- The rotating carrier of a microscope's fine-focus gears. It also closes the right coarse knob and is the rubbing member of the focus brake.
- Datum: knob axis; the plate's inner face is z = 0, outward positive.
- Turns on a brass sleeve of 19.96 diameter, which ends at z = 3.5 in a flange 22 across and 2.1 thick. The flange takes the thrust.
- A bronze brake washer, 20.3 x 33, presses on the inner face with 80 N.
- Gears start at z = 5.7. Two of them turn on a fixed 3 mm dowel, 20 long, 13.4 from the axis at 0 degrees.
- The moulded knob fits over the plate: 50.6 inside its mouth, with three screw bosses on a 20 radius at 60, 180 and 300 degrees, for 2.9 x 9.5 tapping screws.
- Hand torque from the knob: up to 1.5 Nm.
- Needed: 2,000 a year.

Two faces of this plate rub under 80 N for the life of the instrument, and a pressed dowel must stay upright in it. Free-cutting steel suits both, and it runs against brass and bronze rather than its own kind. The plate is turned, then reamed and counterbored on the mill, and blackened.

It is 50 mm across, a loose fit in the knob, and 5.5 mm thick, which gives the dowel a long grip. The bore is 20 mm for 3.5 mm, then 22.3 mm for 2 mm. That recess takes in all but 0.1 mm of the sleeve's flange, so the gears can start right above the plate.

Three tapping screws enter from the inner face. Their heads sink into 6 mm counterbores, 2.6 mm deep, whose edges start at a 17 mm radius, just outside the brake washer's 16.5 mm. At 1.5 Nm each screw carries 1500 / (3 x 20) = 25 N.

CAD program (CadQuery, mm):

```python
"""Gear plate."""

import cadquery as cq

TIGHT = 0.03
GEAR_M = 0.4
SMALL_Z = 15
LARGE_Z = 52
PLANET_R = GEAR_M * (SMALL_Z + LARGE_Z) / 2
FINE_D = 3
PLATE_T = 5.5
KNOB_SCREW_R = 20
KNOB_BORE = (6, 2.6, 3.2)


def knob_plate():
    bore_d, bore_depth, hole_d = KNOB_BORE
    return (
        cq.Workplane("XY")
        .circle(50 / 2)
        .extrude(PLATE_T)
        .edges("%CIRCLE")
        .chamfer(0.3)
        .faces(">Z")
        .workplane(origin=(0, 0, PLATE_T))
        .cboreHole(20, 22.3, 2)
        # Knob screws, counterbored from below
        .copyWorkplane(cq.Workplane("XY"))
        .polarArray(KNOB_SCREW_R, 60, 360, 3)
        .circle(bore_d / 2)
        .cutBlind(bore_depth)
        .polarArray(KNOB_SCREW_R, 60, 360, 3)
        .circle(hole_d / 2)
        .cutThruAll()
    )


result = (
    knob_plate()
    .copyWorkplane(cq.Workplane("XY"))
    .moveTo(PLANET_R, 0)
    .circle((FINE_D - TIGHT) / 2)
    .cutThruAll()
)
```
